This transformer carries 550 W from a power supply's mains side to its 54.8 V output, and it is the barrier between them.

1. Drive: a resonant half bridge on a 400 V link, near 100 kHz.
2. Output: two half windings that feed two rectifiers.
3. Pin holes, 1.2 mm, from the centre of its place: two on the mains side at x ±7.5, y -14.5; four on the output side at x ±7.5 and ±2.5, y 14.5.
4. Room: x -17.1 to 16.2, y -24.5 to 17, and 31.9 mm above the board, all in mm. A mains-side MOSFET's leg reaches into it, to x -14.8 between y -16.7 and -15.3, up to 3.5 mm above the board.
5. Loss: 6 W at most, in a fan's air.
6. Yearly need: 20,000.

The room is 33.3 mm wide, and a PQ32/20 ferrite core at 32 mm just fits. It is 22 mm deep, and on its bobbin the top is 23.5 mm above the board.

Half the link is 200 V. Windings of 20:5:5 with 37 µH of leakage in 190 µH act as 4 x √(1 - 37/190) = 3.59 to 1. That gives 55.7 V, which leaves the rectifiers their drop. The leakage also serves as the resonant choke, so no separate one is needed.

The coil is 26.6 mm across and bulges out of the core on both open sides, where the fan's air reaches it.

The bobbin's base, 24 x 33 mm, carries mains pins at one end and output pins at the other. The rows are 29 mm apart, which keeps the two circuits separate on the board. It is bought wound, then soldered and glued down.

The model, in CadQuery:

```python
"""Transformer. PQ32/20 core on an upright bobbin."""

import cadquery as cq

BOARD_T = 1.6
LEAD_D = 1
LEAD_OUT = 1.4
TRANSFORMER_PINS = [(-7.5, -14.5), (7.5, -14.5), (-7.5, 14.5), (-2.5, 14.5), (2.5, 14.5), (7.5, 14.5)]


def leads(pins, top, diameter=LEAD_D):
    return (
        cq.Workplane("XY", origin=(0, 0, top))
        .pushPoints(pins)
        .circle(diameter / 2)
        .extrude(-(top + BOARD_T + LEAD_OUT))
    )


core = (
    cq.Workplane("XY", origin=(0, 0, 3))
    .rect(32, 22)
    .extrude(20.5)
    .cut(cq.Workplane("XY", origin=(0, 0, 7.5)).rect(27.5, 22).extrude(11.5))
)
base = cq.Workplane("XY").rect(24, 33).extrude(3)
winding = cq.Workplane("XY", origin=(0, 0, 7)).circle(13.3).extrude(12.5)

transformer = core.union(base).union(winding).union(leads(TRANSFORMER_PINS, 1))

result = transformer
```
